At the back of a welding robot's base, a box carries the cabinet's two connectors and grips the harness. We need its main shell, 400 a year, sealed to IP54.

Datum: the centre of the shell's mounting face; u up, v to the left, w outward.

- Base: flat pad 192 mm wide, M6 threads at u ±55, v ±82, with a gasket between.
- Connector plate: 134 (u) × 124 mm, its inner face at w 96.8 on a gasket. M4 screws at u ±58, v ±54. The connector bodies behind it fill u ±47, v ±28.5.
- Left side: a battery lid, 122 (u) × 76 mm, centred at w 48, with M4 screws 54 mm above and below and 29 mm to each side. Its 84 × 54 mm board must pass through.
- Two end pieces, outer faces 150 mm apart, and a harness bar 136 mm long between the sides at w 4 to 8 are fixed in for good.

People will pull on the plugs, and one of them carries 220 V.

One folded strip gives the back, both sides and both mounting ears, so only the ends and the bar need welding. It is 2 mm DC01, which folds and welds well. It is laser-cut, bent four times to a 2 mm inner radius, and powder-coated after welding.

The shell is 140 mm wide outside, which leaves 136 mm for the bar, and 96 mm deep. It is 146 mm long, so two 2 mm ends make up 150. The ears stand out 22 mm and put the M6 screws 12 mm from the walls, clear of the bends. At 184 mm overall they stay on the pad.

The back opening is 104 × 96 mm and clears the connector bodies by 5 mm or more. The lid's opening is 92 × 60 mm, which lets the board through with 3 mm or more to spare. Sheet this thin holds too little thread, so eight 5.4 mm holes take clinch nuts for the M4 screws.

Powder and gasket part the shell from the base, so without an earth point a loose 220 V wire could make it live. The right side therefore has a 5 mm hole at u 54, w 30 for a flush M5 earth stud, clinched in from outside before coating. Its thread and a 12 mm ring round it inside are masked from the powder. We ask the harness's designer for a 4 mm² wire from the stud to the base's earth screw, long enough for the box to come off with it connected.

The part in FreeCAD (millimetres):

```python
"""Connector box."""

import FreeCAD as App
import Part
from FreeCAD import Vector

FLIP = App.Rotation(Vector(1, 0, 0), 180)
CLEARANCE = {3: 3.4, 4: 4.5, 5: 5.5, 6: 6.6, 8: 9, 10: 11, 12: 13.5, 16: 18}


def four(x, y):
    return [(x, y), (-x, y), (-x, -y), (x, -y)]


def place(x, y, z, rotation=App.Rotation()):
    return App.Placement(Vector(x, y, z), rotation)


def rod(diameter, low, high, at):
    return Part.makeCylinder(diameter / 2, high - low, Vector(0, 0, low)).transformed(at.toMatrix())


def pocket(at, length, width, depth, corner):
    """A rectangular pocket or land, open toward Z, with its floor at the origin."""
    block = Part.makeBox(length, width, depth, Vector(-length / 2, -width / 2, 0))
    uprights = [e for e in block.Edges if e.BoundBox.ZLength > depth / 2]
    return block.makeFillet(corner, uprights).transformed(at.toMatrix())


BOX_SHEET, BOX_BEND, BOX_HIGH, BOX_WIDE, BOX_DEEP, BOX_EAR = 2, 2, 150, 140, 96, 22
BOX_SCREWS = [place(x, y, BOX_SHEET) for x, y in four(55, BOX_WIDE / 2 + 12)]
SIDEWAYS = App.Rotation(Vector(1, 0, 0), 90)  # lays X and Y on the box's X and Z, with Z to the right
BOX_OPENING = (104, 96)
CLINCH_HOLE = 5.4
CLINCH_NUTS = [place(x, y, BOX_DEEP - BOX_SHEET, FLIP) for x, y in four(58, 54)]
LID_OPENING = (92, 60)
LID_OPENING_CORNER = 3
BOARD_WALL = place(0, BOX_WIDE / 2, BOX_DEEP / 2, SIDEWAYS)
LID_NUTS = [BOARD_WALL * place(x, y, BOX_SHEET) for x, y in four(54, 29)]
EARTH_HOLE, EARTH_STUD_AT = 5, place(54, -BOX_WIDE / 2, 30, SIDEWAYS)  # for a clinched M5 stud, masked from the powder

half, t, outer = BOX_WIDE / 2, BOX_SHEET, BOX_BEND + BOX_SHEET

# the back, the sides and their ears
hat = [(-half - BOX_EAR, 0), (t - half, 0), (t - half, BOX_DEEP - t), (half - t, BOX_DEEP - t), (half - t, 0), (half + BOX_EAR, 0), (half + BOX_EAR, t),
       (half, t), (half, BOX_DEEP), (-half, BOX_DEEP), (-half, t), (-half - BOX_EAR, t)]
end = BOX_HIGH / 2 - t
profile = Part.makePolygon([Vector(-end, y, z) for y, z in hat + hat[:1]])
box = Part.Face(profile).extrude(Vector(2 * end, 0, 0))
for corners, radius in ((((half - t, 0), (half, BOX_DEEP)), outer), (((half, t), (half - t, BOX_DEEP - t)), BOX_BEND)):
    bends = [e for e in box.Edges if e.BoundBox.XLength > end
             and (round(abs(e.CenterOfMass.y)), round(e.CenterOfMass.z)) in corners]
    box = box.makeFillet(radius, bends)

cuts = [pocket(place(0, 0, BOX_DEEP - t), *BOX_OPENING, t, 5)]
cuts += [rod(CLEARANCE[6], -t, 0, at) for at in BOX_SCREWS]
cuts.append(pocket(BOARD_WALL, *LID_OPENING, t, LID_OPENING_CORNER))
cuts += [rod(CLINCH_HOLE, -t, 0, at) for at in CLINCH_NUTS + LID_NUTS]
cuts.append(rod(EARTH_HOLE, -t, 0, EARTH_STUD_AT))

result = box.cut(cuts)
Part.show(result)
```
